Lab staff in gloves use this knob to set the lamp level of a UV table, in three positions 30° apart that must be readable at a glance; 500 are needed a year, and no mould will be made. Measured out from the front panel, the switch has a 10 mm bush ending at 5.5 mm, a nut 16 mm across flats and 5 mm thick, and a plain round 6 mm shaft ending at 15 mm; its detents take up to 0.15 N m. A rocker's frame begins 36 mm to the right of the shaft and the cabinet's edge lies 28 mm above it, and the panel is wiped with water or 70% ethanol.

Gloved fingers need something to hold, so a wing 7 mm thick at its crest stands 8 mm above a 35 mm round body. With fingers 30 mm apart on it, 0.15 N m takes 0.15/0.03 = 5 N. One end runs out to a pointer of 22 mm radius, which would stay 6 mm below the cabinet's edge even if turned straight up, and a 1.5 mm groove marks it.

The knob is milled from black acetal, which stands water and ethanol and needs no mould. The coves beside the wing have the 8 mm radius of a 16 mm ball cutter.

Underneath, a recess 24 mm wide and 5 mm deep swallows the nut. With the knob 1 mm off the panel, it clears the bush by 0.5 mm. The 6 mm bore is 15 mm deep, so the shaft ends 1 mm short of its bottom.

An M4 set screw opposite the pointer grips the shaft. Its axis is 9.5 mm up, which leaves 2.5 mm of acetal between thread and recess.

CAD program (CadQuery, mm):

```python
"""Selector knob; z = 0 is its underside, 1 mm out from the front panel."""

from math import acos, cos, degrees, radians, sin
import cadquery as cq

SELECTOR_KNOB = (35, 22, 0, 6)
KNOB_BODY, KNOB_H, WING_W, WING_ARCH, COVE_R = 14, 22, 7, 65, 8
RECESS_D = 24
RECESS_H = 5
KNOB_BORE = 15
GRUB_Z = 9.5
INDEX_FROM, INDEX_W, INDEX_Z = 9, 1.5, 17.5
SIDES = (-1, 1)


def knob_outline(d, reach, bearing):
    """Where the pointer leaves the rim, its tip, and where it meets the rim again."""
    spread = degrees(acos(d / 2 / reach))
    return [(r * cos(radians(bearing + a)), r * sin(radians(bearing + a))) for r, a in ((d / 2, -spread), (reach, 0), (d / 2, spread))]


def knob(d, reach, bearing, shaft):
    """A round knob with a pointer and an arched wing between two coves."""
    start, tip, end = knob_outline(d, reach, bearing)
    back = (-d / 2 * cos(radians(bearing)), -d / 2 * sin(radians(bearing)))
    body = (
        cq.Workplane("XY")
        .moveTo(*start)
        .lineTo(*tip)
        .lineTo(*end)
        .threePointArc(back, start)
        .close()
        .extrude(KNOB_H)
    )
    arch = (
        cq.Workplane("XZ", origin=(0, 0, KNOB_H - WING_ARCH))
        .circle(WING_ARCH)
        .extrude(d, both=True)
    )
    coves = (
        cq.Workplane("YZ")
        .pushPoints([(s * (WING_W / 2 + d / 2), KNOB_BODY + d / 2) for s in SIDES])
        .rect(d, d)
        .extrude(d, both=True)
        .edges("|X")
        .fillet(COVE_R)
    )
    recess = cq.Workplane("XY").circle(RECESS_D / 2).extrude(RECESS_H)
    bore = cq.Workplane("XY").circle(shaft / 2).extrude(KNOB_BORE)
    grub = cq.Workplane("YZ", origin=(0, 0, GRUB_Z)).circle(4 / 2).extrude(-d)
    return body.intersect(arch).cut(coves).cut(recess).cut(bore).cut(grub)


# index line
index = (
    cq.Workplane("XY", origin=(SELECTOR_KNOB[1], 0, INDEX_Z))
    .slot2D(2 * (SELECTOR_KNOB[1] - INDEX_FROM) + INDEX_W, INDEX_W)
    .extrude(KNOB_H)
)

result = knob(*SELECTOR_KNOB).cut(index)
```
